Design the piece that holds a small servo above a resin valve, in line with the valve's shaft. The datum is the valve's top face, on the shaft's axis.

- An upper bearing, 16 mm across, stands 3 mm out of that face. Use it for centring.
- The valve is tapped M4 at (16.25, 16.25) and (-16.25, -16.25).
- The 5 mm shaft ends at 31 mm. An 8 mm spacer surrounds it from 3 to 21.
- Servo: 40 mm square flange, 5 thick; 30 mm pilot, 2.5 high; 8 mm shaft, 25 long; 4.5 mm holes on a 32.5 mm square.
- Coupling between them: 20 mm across, from 21 to 47, with set screws at 27 and 41 that are tightened in place from the front.
- A plate stands 25 mm behind the axis.
- 0.95 N m peak, 3,000 rpm. 120 a year.

The job is to keep two shafts in line, so both locating bores belong in one block. It's milled from 6061-T6, 42 mm square and 58 high, and anodised. The height follows from the shafts: 31 for the valve's, 25 for the servo's and a 2 mm gap between their ends.

Below, a 16 mm seat, 3 deep, drops over the standing bearing. Above, a 30 mm seat, also 3 deep, takes the servo's pilot. Between them a 24 mm bore leaves 2 mm round the coupling, and it narrows to 12 mm at the bottom, which leaves a shoulder over the bearing and still clears the spacer.

A window in the front, 16 wide and from 17 to 49 high, opens onto both set screws. Left open, it also lets a finger in, and the coupling turns at 3,000 rpm only 11 mm behind the front face. So a 1 mm steel cover, 22 wide and 48 high, closes it and comes off only to reach the set screws. Two M3 x 6 screws hold it, in threads on the centre line, 13 and 53 high. The threads are blind, so that no screw can reach the coupling. The cover is a piece of its own, with two 3.4 mm holes 40 apart, and has to be ordered with the block. Two 4.5 mm holes run right through on the valve's diagonal, so two long M4 screws clamp servo, mount and valve together. The block stays 4 mm clear of the plate behind.

The part in build123d (millimetres):

```python
"""Mixer mount."""

from build123d import *

UP = (0, 0, 1)
DOWN = (0, 0, -1)
RIGHT = (1, 0, 0)
BACK = (0, 1, 0)
CUT = Mode.SUBTRACT
PITCH = {3: 0.5, 4: 0.7, 5: 0.8, 6: 1, 8: 1.25}
CLEAR = {3: 3.4, 4: 4.5, 5: 5.5, 6: 6.6, 8: 9}
VALVE_H = (-31, 19)
MIXER_MOUNT = (42, 58)
MIXER_BOLT = 16.25
MIXER_BEARING_Z = VALVE_H[1] - 2  # from the valve's own origin, as VALVE_H is; the upper bearing lies 2 deep in the valve and 3 in the mount, which it centres


def at(point, way=UP, across=None):
    """A place at point whose z looks along way."""
    return Plane(point, x_dir=across or (BACK if abs(Vector(way).X) > 0.9 else RIGHT), z_dir=way).location


def rods(d, points, way, length, mode=Mode.ADD):
    with Locations(*[at(p, way) for p in points]):
        Cylinder(d / 2, length, align=(Align.CENTER, Align.CENTER, Align.MIN), mode=mode)


def drill(d, points, way, depth):
    rods(d, points, way, depth, CUT)


def tap(d, points, way, depth):
    """Blind tapped holes: the thread, and the core hole three pitches deeper."""
    drill(d, points, way, depth)
    drill(round(d - PITCH[d], 1), points, way, depth + 3 * PITCH[d])


def cone(d, mouth, points, way):
    """A 90 degree countersink or lead-in at the mouth of holes of diameter d."""
    with Locations(*[at(p, way) for p in points]):
        Cone(mouth / 2, d / 2, (mouth - d) / 2, align=(Align.CENTER, Align.CENTER, Align.MIN), mode=CUT)


def seat(d, point, way, depth):
    drill(d, [point], way, depth)
    cone(d, d + 1, [point], way)


def prism(sketch, axis, ends, mode=Mode.ADD):
    """A sketch in (y, z), (x, z) or (x, y), extruded along x, y or z between the two ends."""
    plane, way = {"x": (Plane.YZ, RIGHT), "y": (Plane.XZ, BACK), "z": (Plane.XY, UP)}[axis]
    extrude(Pos(Vector(way) * min(ends)) * (plane * sketch), amount=abs(ends[1] - ends[0]), dir=way, mode=mode)


def windows(size, middles=((0, 0),), radius=0):
    with BuildSketch() as shape:
        with Locations(*middles):
            RectangleRounded(*size, radius) if radius else Rectangle(*size)
    return shape.sketch


side, height = MIXER_MOUNT
with BuildPart() as body:
    prism(windows((side, side), radius=3), "z", (0, height))
    seat(16, (0, 0, 0), UP, MIXER_BEARING_Z + 5 - VALVE_H[1])  # a 625 bearing, H7
    drill(12, [(0, 0, 0)], UP, 8)
    seat(30, (0, 0, height), DOWN, 3)  # the servo's pilot
    drill(24, [(0, 0, height)], DOWN, height - 8)
    prism(windows((16, 32), [(0, 33)], 5.5), "y", (-side / 2, 0), CUT)
    tap(3, [(0, -side / 2, z) for z in (13, 53)], BACK, 6)  # for the window's cover, which keeps fingers off the coupling
    drill(CLEAR[4], [(k * MIXER_BOLT, k * MIXER_BOLT, 0) for k in (-1, 1)], UP, height)

result = body.part
```
